Oil from a power turbine's bearings runs back to the gearbox through a tube that stands in exhaust gas of about 480 °C. A lining must keep the oil off that hot tube. Positions run aft from the front joint of the exhaust frame.

- Front: a neck on the frame, 101.5 mm across, from 24 to 28 mm.
- Rear: a sleeve of 104.5 mm bore from 385 to 405 mm, with an O-ring at 390 to 394 mm, whose bore is 102.8 mm as fitted. Beyond it the oil runs on over a 102 mm bore.
- The outer tube has a 148.4 mm bore. Sealing air fills the space between.
- The outer tube may run 400 °C hotter than the lining.
- Inside is a bearing cartridge, 93.9 mm across, up to 167 mm.
- An 8 mm speed sensor, screwed into the outer tube, enters from below at 213 mm, in a grommet of 8 mm bore for a 14 mm hole.
- We build 24 engines a year, with one lining each.

The lining carries no load beyond its own weight and a little air pressure, so 1 mm sheet is enough. I cut 304 stainless flat with the sensor's 14 mm hole, roll it to a 102 mm bore and weld the seam. The bead must be ground flush outside over the rear 25 mm, for the O-ring and a sleeve that is only 0.25 mm clear, and inside over the front 4 mm, for the neck.

That bore is equal to the one behind the sleeve, so no step holds the oil back. It slips over the frame's neck by 4 mm and clears the cartridge by 4 mm all round.

It may be fixed at one end only. The outer tube can outgrow it by 379 × 18e-6 × 400 = 2.7 mm, which would tear a weld or buckle the sheet if both ends were held. I weld the front and let the rear slide.

The sensor moves with the outer tube, by 189 × 18e-6 × 400 = 1.4 mm aft in the lining. So its hole lies 0.7 mm aft of the cold sensor, at 213.7 mm, which halves the shift to either side. The grommet of 8 mm bore has 3 mm of rubber round the sensor and no grip on it, so a gap of 0.7 mm can still open and let oil down on to the hot tube. I ask the grommet's designer for a 6 mm bore. That grips by 1 mm all round, and by 1 - 0.7 = 0.3 mm on the slack side; with the hole at 213 mm it would fall 0.4 mm short.

The rear end lies at 403 mm, 18 mm inside the sleeve. Drawn back by 2.7 mm it still reaches more than 6 mm past the O-ring. If the lining warms first, it has 2 mm before the sleeve's shoulder.

A square rear edge could cut the O-ring, which stands 0.6 mm in its way all round. So that edge has a smooth chamfer outside, 0.7 mm deep and 2 mm long. I round the 0.3 mm of sheet that is left at the tip, as the lining can lie 0.25 mm off centre in the sleeve. The full diameter ends at 401 mm and, drawn back by 2.7 mm, still reaches 4.3 mm past the O-ring.

The part in OpenSCAD (millimetres):

```openscad
// Heat shield. Leads the oil back to the gearbox, inside the sealing air. It is welded in front only; its rear end slides in the tube flange.

$fn = 192;

X_EXHAUST = 1143;
X_GEARBOX = 1742;
EXHAUST_RING = 18;
TUBE_LAP = 6;
TUBE_FLANGE = 10;
LINING_R = 51;
LINING_SHEET = 1;
LINING_GAP = 2;
AIR_SADDLE_CLOCK = 180;
PICK_UP_X = 213;
SNOUT = 182;

TUBE_END = X_GEARBOX - SNOUT - TUBE_FLANGE - X_EXHAUST;
LINING_XS = [EXHAUST_RING + TUBE_LAP, TUBE_END - 2 * LINING_GAP];
SHIELD_HOLE_D = 14;
SHIELD_HOLE_DEPTH = 4;
SHIELD_HOLE_X = PICK_UP_X + 0.7;  // the hot outer tube carries the sensor 1.4 mm aft
LEAD_IN = [2, 0.7];  // length and depth of the rear chamfer, which passes the O-ring

// A place whose Z points away from the shaft.
module radial(x, r, clock) {
    rotate([clock, 0, 0])
        translate([x, 0, r])
            children();
}

// A ring along X with a chamfer round its rear outer edge.
module ring(x0, x1, r0, r1, lead) {
    rotate([0, 90, 0])
        rotate_extrude()
            polygon([[r0, x0], [r1, x0], [r1, x1 - lead[0]], [r1 - lead[1], x1], [r0, x1]]);
}

difference() {
    ring(LINING_XS[0], LINING_XS[1], LINING_R, LINING_R + LINING_SHEET, LEAD_IN);
    radial(SHIELD_HOLE_X, LINING_R + 2, AIR_SADDLE_CLOCK)
        translate([0, 0, -SHIELD_HOLE_DEPTH])
            cylinder(h = SHIELD_HOLE_DEPTH, d = SHIELD_HOLE_D);
}
```
